Design the front half of a small robot's square head, with brow, nose and a toothed mouth. Heights are from the neck's flat seat, widths from the centreline; the seam with the rear shell is the depth datum, and the face lies 8 mm ahead of it. The rear shell, 20.6 mm wide and 22 high, brings 1.4 mm pegs, 2 long, at (±5.7, 17.4) and (0, 9.8). Both shells share an 8 x 4 mm disc magnet on the neck's axis, 0.5 mm above the seat and pulled down with 3.7 N, a beacon spigot of 7.4 mm in the roof, and ear spigots of 6.4 mm at height 11.1. Eyes with 2.4 mm pegs sit at (±5.6, 12.9). Spectacles have 1.3 mm pegs at (±2.8, 7.1); their frame stands 1.3 mm off the face and leaves a 3.4 mm slot for the nose below height 12.5. All these neighbours but the magnet are ABS. Yearly need: 10,000.

ABS suits a shell that is cemented to ABS neighbours, and it is injection moulded with the parting at the seam. Every feature then draws forward or back: the seats for beacon, ears and magnet are half circles open at the seam, and the mouth slot runs round to the seam, so no side core is needed.

The wall is 1.6 mm. The gaps between the teeth are 1.2 mm deep, which would leave only 0.4 behind them, so the jaw is thickened to 2.1 up to height 6.7.

The magnet lies behind half a lip, 0.5 mm thick and 0.6 wide, and a rib above keeps it down. Three posts take the rear shell's pegs in 1.6 mm holes; these are cored 6.4 mm deep, beyond what the pegs need, to keep the posts thin-walled. The nose is 3 mm wide, to pass between the spectacles' rims. A raised ring, 5.7 mm across, frames each eye's hole.

The part in build123d (millimetres):

```python
"""Head front."""

from collections import namedtuple
from build123d import *

DRAFT, LEAST_DRAFT = 1, 0.6
CEMENT = 0.2  # play across a cemented peg or spigot
STAKE_PLAY = 0.1  # play across and above the magnet in its pocket
Magnet = namedtuple("Magnet", "d h hole sink")
NECK_MAGNET = Magnet(d=8, h=4, hole=0, sink=0)  # about 3.7 N through its lip
LIP_T, LIP_W = 0.5, 0.6  # the neck's lip reaches over the magnet's edge
NECK_D, NECK_H = 10, 1.3
HEAD_W, HEAD_TOP, HEAD_DEPTH, HEAD_EDGE = 20.6, 22, 16, 1.3
HEAD_WALL = 1.6
HEAD_H, HEAD_MID, FACE_Y = HEAD_TOP - NECK_H, (HEAD_TOP + NECK_H) / 2, -HEAD_DEPTH / 2
HEAD_POSTS = [(5.7, 17.4), (-5.7, 17.4), (0, 9.8)]  # x and z
HEAD_PEG_D = 1.4
HEAD_SOCKET_L = HEAD_DEPTH / 2 - HEAD_WALL
FRONT, BACK = -1, 1
HEAD_POST_D = {FRONT: 3.5, BACK: 2.2}
NECK_RIB_W, NECK_RIB_TOP = 1.2, 5.8  # holds the magnet down on its lip
BROW_W, BROW_H, BROW_Z, BROW_PROUD = 16.8, 2.4, 18.9, 0.8
NOSE_W, NOSE_ROOT, NOSE_TIP, NOSE_END, NOSE_PROUD = 3, 13.4, 10.4, 9.4, 2.4
MOUTH_Z, MOUTH_H, MOUTH_DEPTH = 4.9, 1.3, 1.2
JAW_WALL, JAW_TOP = 2.1, 6.7
TOOTH_PITCH, TOOTH_GAP, TOOTH_PROUD, TOOTH_GAPS = 2.6, 0.4, 0.3, 7
EYE_X = 5.6
EYE_Z = 12.9
EYE_RING_D, EYE_RING_H = 5.7, 0.5
EYE_PEG_D = 2.4
EAR_Z = 11.1
EAR_SPIGOT_D = 6.4
BEACON_SPIGOT_D = 7.4
SPECS_PEG_X = 2.8
SPECS_PEG_Z = 7.1
SPECS_PEG_D = 1.3


def magnet_pocket(magnet, sunk, lip=0):
    """The room for a magnet that lies so far above the seat, behind a lip of that width."""
    with BuildPart() as pocket:
        with BuildSketch(Plane.XY.offset(sunk)):
            Circle((magnet.d + STAKE_PLAY) / 2)
        extrude(amount=magnet.h)
        with BuildSketch():
            Circle((magnet.d + STAKE_PLAY) / 2 - lip)
        extrude(amount=sunk)
    return pocket.part


def head_block(way, inset=0):
    """Half the head's block, from the seam toward the front or the back."""
    with BuildPart() as block:
        with BuildSketch(Plane.XZ):
            with Locations((0, HEAD_MID)):
                Rectangle(HEAD_W - 2 * inset, HEAD_H - 2 * inset)
        extrude(amount=HEAD_DEPTH / 2 - inset, dir=(0, way, 0), taper=DRAFT)
        fillet([e for e in block.edges() if abs(e.center().Y) > 1], max(HEAD_EDGE - inset, 0.5))
    return block.part


def neck_pocket():
    """The two shells close round the magnet, and their lips shut it in."""
    return magnet_pocket(NECK_MAGNET._replace(h=NECK_MAGNET.h + STAKE_PLAY), LIP_T, LIP_W)


def head_shell(way):
    """What both shells share: wall, posts, half the neck, and half of each seat."""
    with BuildPart() as shell:
        add(head_block(way))
        add(head_block(way, HEAD_WALL), mode=Mode.SUBTRACT)
        with BuildSketch(Plane.XZ):
            with Locations(*HEAD_POSTS):
                Circle(HEAD_POST_D[way] / 2)
            with Locations((0, NECK_RIB_TOP)):
                Rectangle(NECK_RIB_W, NECK_RIB_TOP - NECK_H - HEAD_WALL / 2, align=(Align.CENTER, Align.MAX))
        extrude(amount=HEAD_DEPTH / 2 - HEAD_WALL / 2, dir=(0, way, 0), taper=-LEAST_DRAFT)
        with BuildSketch():
            Circle(NECK_D / 2)
        extrude(amount=NECK_H + HEAD_WALL / 2)
        split(bisect_by=Plane.XZ, keep=Keep.TOP if way == FRONT else Keep.BOTTOM)
        split(bisect_by=Plane.XY.rotated((way * LEAST_DRAFT, 0, 0)))
        add(neck_pocket(), mode=Mode.SUBTRACT)
        with BuildSketch(Plane.XY.offset(HEAD_TOP)):
            Circle((BEACON_SPIGOT_D + CEMENT) / 2)
        extrude(amount=-2 * HEAD_WALL, mode=Mode.SUBTRACT)
        with BuildSketch(Plane.YZ.offset(HEAD_W / 2), Plane.YZ.offset(-HEAD_W / 2)):
            with Locations((0, EAR_Z)):
                Circle((EAR_SPIGOT_D + CEMENT) / 2)
        extrude(amount=2 * HEAD_WALL, both=True, mode=Mode.SUBTRACT)
    return shell.part


face = Plane.XZ.offset(-FACE_Y)
with BuildPart() as mouth:  # the slot runs round to the seam; the teeth stand in it
    with BuildSketch(Plane.XZ):
        with Locations((0, MOUTH_Z)):
            Rectangle(2 * HEAD_W, MOUTH_H)
    extrude(amount=HEAD_DEPTH, taper=-LEAST_DRAFT)
    with BuildPart(mode=Mode.SUBTRACT):
        add(head_block(FRONT, MOUTH_DEPTH - TOOTH_PROUD))
        with Locations((0, FACE_Y, MOUTH_Z)), GridLocations(TOOTH_PITCH, 0, TOOTH_GAPS, 1):
            Box(TOOTH_GAP, 2 * MOUTH_DEPTH, 2 * MOUTH_H, mode=Mode.SUBTRACT)
with BuildPart() as jaw:  # the wall is thicker behind the slot
    with BuildSketch(Plane.XZ):
        Rectangle(2 * HEAD_W, 2 * JAW_TOP)
    extrude(amount=HEAD_DEPTH, taper=-LEAST_DRAFT)
    add(head_block(FRONT, HEAD_WALL / 2), mode=Mode.INTERSECT)
    add(head_block(FRONT, JAW_WALL), mode=Mode.SUBTRACT)
    add(neck_pocket(), mode=Mode.SUBTRACT)
with BuildPart() as nose:
    with BuildSketch(Plane.YZ):
        Polygon((FACE_Y + 0.5, NOSE_END), (FACE_Y + 0.5, BROW_Z), (FACE_Y - BROW_PROUD, BROW_Z), (FACE_Y - BROW_PROUD, NOSE_ROOT),
                (FACE_Y - NOSE_PROUD, NOSE_TIP), (FACE_Y - NOSE_PROUD + 0.4, NOSE_END), align=None)
    extrude(amount=NOSE_W / 2, both=True)
    with BuildSketch(face.offset(-0.5)):
        with Locations((0, BROW_Z)):
            RectangleRounded(BROW_W, BROW_H, 0.6)
    extrude(amount=BROW_PROUD + 0.5)
    fillet([e for e in nose.edges() if e.bounding_box().max.Y < FACE_Y - BROW_PROUD / 2 and not (e.length > 1 and abs(e.center().X) < 0.1 and NOSE_END + 0.1 < e.center().Z < BROW_Z)], 0.4)
with BuildPart() as front:
    add(head_shell(FRONT))
    add(jaw.part)
    add(mouth.part, mode=Mode.SUBTRACT)
    add(nose.part)
    with BuildSketch(face):
        with Locations((EYE_X, EYE_Z), (-EYE_X, EYE_Z)):
            Circle(EYE_RING_D / 2)
    extrude(amount=EYE_RING_H)
    with BuildSketch(face.offset(EYE_RING_H)):
        with Locations((EYE_X, EYE_Z), (-EYE_X, EYE_Z)):
            Circle((EYE_PEG_D + CEMENT) / 2)
        with Locations((SPECS_PEG_X, SPECS_PEG_Z), (-SPECS_PEG_X, SPECS_PEG_Z)):
            Circle((SPECS_PEG_D + CEMENT) / 2)
    extrude(amount=-EYE_RING_H - JAW_WALL, mode=Mode.SUBTRACT)
    with BuildSketch(Plane.XZ):
        with Locations(*HEAD_POSTS):
            Circle((HEAD_PEG_D + CEMENT) / 2)
    extrude(amount=HEAD_SOCKET_L, mode=Mode.SUBTRACT)

result = front.part
```
